The lid closes a toy's gearbox and holds everything in it at its height. Positions are (forward, up) from the output shaft; depths are distances from the toy's centre along the shaft.

- The case's rim is at depth 18.5. Its inside runs 10.7 mm outside the quadrilateral of shaft, first gear (4.93, 20.84), motor (14.54, 26.39) and third gear (12.72, 0). The wall is 1.1 mm.
- Pilots for 2 mm screws: (6.4, −11.3), (23.4, 6.3), (4, 33.6).
- Gear pins, 2 mm, end at depth 20.5. The outer faces of first, second (11.91, 11.57) and third gear are at 17.7, 14.5 and 11.3. Their wheels are 18.9 mm across and 2.5, 2.5 and 3.5 mm thick.
- The motor's nose, 6.1 mm across, spans 8.9 to 10.5.
- The clutch's 13 mm flange must stop at 7.1.
- An 8.0 mm hub turns with the shaft beyond 18.5. A shell fork, 11 mm wide, supports its bearing at 20.6.

One per toy, 200,000 a year.

Five things stand at five heights here, and loose washers would cost hand work. I let one ABS moulding reach in to each of them.

The plate is 1.1 mm thick. A rim 1.5 mm high fits inside the case with 0.06 mm play, so the lid's bores line up with the case's. The three pins enter holes of 2.06 mm, an easy fit for assembly. A spacer of 3.9 mm round each pin ends 0.2 mm short of its gear.

The motor's nose sits in a ring with a 6.14 mm bore, which centres it and keeps the motor from sliding out. A second ring round the shaft stops the clutch's flange, again with 0.2 mm play. Both rings stand in the way of a wheel: the first gear passes 1.7 mm from the motor's axis and the third 3.3 mm from the shaft's. So I cut a sector out of each ring on that side.

Outside, a 10.6 mm bush with an 8.1 mm bore carries the hub and rests in the fork. Everything draws along the shaft.

The model, in build123d:

```python
"""Gearbox lid. The origin is the toy's centre, on the shaft's axis: X runs backward, Y up and Z along the shaft. The lid lies at negative Z, so a depth of 18.5 is Z = -18.5."""

import functools
import math
from build123d import *

DRAFT = 0.7
LEAST_DRAFT = 0.55
PLAY = 0.1
SMALL_CLEAR = 2.3
SMALL_BOSS = 4.2
TRAIN = [(12.72, 180), (11.6, 86), (11.6, 53), (11.1, 150)]  # centre distance and direction, from the shaft to the motor
STAGES = [(-17.7, -15.2), (-14.5, -12), (-11.3, -7.8), (-7.1, -1.6)]  # faces of the four wheels
PINION_OVER = 0.4
PIN_Z = -20.5
PIN_BOSS, PIN_HOLE, SPACER_D = 4.6, 2.06, 3.9
END_PLAY = 0.2
LID_Z = -18.5
CHAMBER_R, CASE_WALL, SPIGOT = 10.7, 1.1, (0.9, 1.5)
CASE_SCREWS = [(-6.4, -11.3), (-23.4, 6.3), (-4, 33.6)]
MOTOR_Z = -8.9
MOTOR_PLAY, NOSE_SEAT, NOSE_OPEN = 0.25, 6.14, 62  # end play; the seat of its nose, and the half angle that this leaves to the first gear
STAND_D, STAND_OPEN = (8.6, 10.8), 52  # inside and outside; the half angle that it leaves to the third gear
BUSH_D, BUSH_BORE, BUSH_END, BUSH_LAND = 10.6, 8.1, 23.5, 2.8


def polar(r, degrees, about=(0, 0)):
    return about[0] + r * math.cos(math.radians(degrees)), about[1] + r * math.sin(math.radians(degrees))


AXLES = [(0, 0)]  # shaft, third, second and first gear, motor
for step in TRAIN:
    AXLES.append(polar(*step, AXLES[-1]))


def prism(sketch, z0, z1, draft=0.0):
    """The sketch, laid at z0 and drawn to z1; with draft it narrows on the way."""
    solids = []
    for face in sketch.faces():
        face, high = face if face.normal_at().Z > 0 else -face, (0, 0, abs(z1 - z0))
        solid = Solid.extrude_taper(face, high, draft) if draft else Solid.extrude(face, high)
        solids.append((solid if z1 > z0 else solid.mirror(Plane.XY)).moved(Pos(0, 0, z0)))
    return solids[0] if len(solids) == 1 else Part(solids)


def growth(z0, z1, draft=DRAFT):
    return abs(z1 - z0) * math.tan(math.radians(draft))


def post(d, at, tip, root, draft=DRAFT):
    """A boss or core pin along Z: d across at its tip, and wider toward its root."""
    plane = Plane((*at[:2], tip), (1, 0, 0), (0, 0, root - tip))
    return Solid.make_cone(d / 2, d / 2 + growth(tip, root, draft), abs(root - tip), plane) if draft else Solid.make_cylinder(d / 2, abs(root - tip), plane)


def lead_in(d, at, mouth, way, size=0.3):
    """The chamfer at the mouth of a hole that runs along way."""
    return Solid.make_cone(d / 2 + size, d / 2 - size, 2 * size, Plane((*at[:2], mouth), (1, 0, 0), (0, 0, way)))


def polygon(points):
    clockwise = sum(a[0] * b[1] - b[0] * a[1] for a, b in zip(points, points[1:] + points[:1])) < 0
    return Face(Wire.make_polygon(points[::-1] if clockwise else points))


def chamber(grow=0.0):
    """The outline of the gear chamber: round the shaft, the first gear, the motor and the third gear."""
    with BuildSketch() as sketch:
        Polygon(*(AXLES[k] for k in (0, 3, 4, 1)), align=None)
        offset(amount=CHAMBER_R + grow)
    return sketch.sketch


def bush_bore(side, root):
    """A straight land at the bush's end bears the hub; behind it the bore has draft, and holds grease."""
    land = side * (BUSH_END - BUSH_LAND)
    return [post(BUSH_BORE, (0, 0), side * BUSH_END, land, 0), post(BUSH_BORE, (0, 0), land, root, 1)]


def gear_pins():
    """Each compound gear's place, and the face that its pinion runs against."""
    return [(AXLES[3 - stage], STAGES[stage + 1][1] + PINION_OVER + END_PLAY) for stage in range(3)]


def opening(at, way, half, top):
    """The sector that is cut from a ring on the lid, where a wheel passes."""
    return prism(polygon([at, *(polar(CHAMBER_R, way + k * half, at) for k in (-1, 0, 1))]), top, LID_Z, DRAFT)


@functools.cache
def make_gearbox_lid():
    back, (thick, high) = LID_Z - CASE_WALL, SPIGOT
    with BuildPart() as spigot:
        add(prism(chamber(-0.06) - chamber(-0.06 - thick), LID_Z, LID_Z + high))
        add([post(SMALL_BOSS + 0.5, at, LID_Z, LID_Z + 2, 0) for at in CASE_SCREWS], mode=Mode.SUBTRACT)
    at, top = AXLES[4], MOTOR_Z - MOTOR_PLAY
    with BuildPart() as nose_seat:  # centres the motor's boss and keeps the motor in its cup
        add(post(NOSE_SEAT + 2 * CASE_WALL + 0.2, at, top, LID_Z))
        add([post(NOSE_SEAT - 2 * growth(top, LID_Z, LEAST_DRAFT), at, LID_Z, top, LEAST_DRAFT), lead_in(NOSE_SEAT, at, top, -1)], mode=Mode.SUBTRACT)
        add(opening(at, TRAIN[3][1] + 180, NOSE_OPEN, top), mode=Mode.SUBTRACT)
    (inner, outer), top = STAND_D, STAGES[3][0] - END_PLAY
    with BuildPart() as stand:  # keeps the clutch's dog in its place
        add(post(outer, (0, 0), top, LID_Z, LEAST_DRAFT))
        add(post(inner - 2 * growth(top, LID_Z, LEAST_DRAFT), (0, 0), LID_Z, top, LEAST_DRAFT), mode=Mode.SUBTRACT)
        add(opening((0, 0), TRAIN[0][1], STAND_OPEN, top), mode=Mode.SUBTRACT)
    with BuildPart() as lid:
        with BuildSketch(Plane.XY.offset(back)):
            add(chamber(CASE_WALL))
            with Locations(*CASE_SCREWS):
                Circle(SMALL_BOSS / 2 + 0.2)
        extrude(amount=CASE_WALL)
        add([spigot.part, nose_seat.part, stand.part])
        add(post(BUSH_D, (0, 0), -BUSH_END, LID_Z))
        for (at, _), (low, _) in zip(gear_pins(), STAGES):  # a spacer holds each gear at its height
            add([post(PIN_BOSS, at, PIN_Z - CASE_WALL, LID_Z), post(SPACER_D, at, low - END_PLAY, LID_Z, LEAST_DRAFT)])
            add([post(PIN_HOLE, at, PIN_Z - PLAY, LID_Z, 0), post(PIN_HOLE, at, LID_Z, low, LEAST_DRAFT), lead_in(PIN_HOLE, at, low - END_PLAY, -1)], mode=Mode.SUBTRACT)
        add(bush_bore(-1, LID_Z), mode=Mode.SUBTRACT)
        add([post(SMALL_CLEAR, at, back, LID_Z, 0) for at in CASE_SCREWS], mode=Mode.SUBTRACT)
    return lid.part


result = make_gearbox_lid()
```
